At each end of a motor's magnet rotor, something must stop the magnets from sliding along the shaft and give the balancing machine metal to remove.

- Seat: steel shaft, 15.04 mm. It must hold without key or glue up to 130 °C.
- Magnets fill the space from 24.6 to 30.6 mm diameter. A glass tape, wound over them, continues 2.5 mm onto this part and needs a level surface there.
- The stator bore around it all is 32 mm.
- It must not short-circuit the magnets' field.
- Axial room: 4 mm.
- Rotor mass 0.27 kg, 6,000 rpm, balanced to G2.5 in two planes.
- Low inertia is wanted.
- 10,000 a year.

Steel would short-circuit the magnets' ends and add inertia. Aluminium 6061-T6 does neither, and drills cleanly. A plain ring is quickest turned from bar.

The outside is 30.6 mm, level with the magnets, so the tape runs on without a step. At 3 mm thick the ring gives the tape its 2.5 mm.

The bore is reamed to 15 mm H7 and pressed on warm, with a nominal 0.04 mm of interference. Aluminium grows more than steel: at 130 °C that takes away 11.5 × 10⁻⁶ × 15 × 110 = 0.019 mm, and about half the grip remains if the bore is exactly 15 mm. But H7 lets it be 0.018 mm larger, and then only 0.04 − 0.018 − 0.019 = 0.003 mm remains, which roughness and the seat's own tolerance can use up. So with H7 the ring may come loose when hot. Before it is made, the bore must be narrowed to H6, 15.000 to 15.011 mm, and the seat held to 15.04 to 15.05 mm; at least 0.010 mm then remains at 130 °C.

G2.5 at 6,000 rpm allows 4 µm × 270 g = 1.1 g·mm over both planes. One 3 mm hole, 2 mm deep at 12 mm radius, removes 0.46 g·mm, which is fine enough to reach that limit hole by hole. The edges are chamfered 0.3 mm.

CAD program (FreeCAD, mm):

```python
"""Balance ring."""

import FreeCAD as App
import Part
from FreeCAD import Vector

EDGE_BREAK = 0.3
MAGNET_T = 3
HUB_D = 24.6
HUB_BORE = 15
RING_T = 3
MAGNET_D = HUB_D + 2 * MAGNET_T
inside = HUB_BORE
outside = MAGNET_D
length = RING_T
edge = EDGE_BREAK

part = Part.makeCylinder(outside / 2, length)
part = part.cut(Part.makeCylinder(inside / 2, length))
if edge:
    part = part.makeChamfer(edge, [e for e in part.Edges if isinstance(e.Curve, Part.Circle)])

result = part
Part.show(result)
```
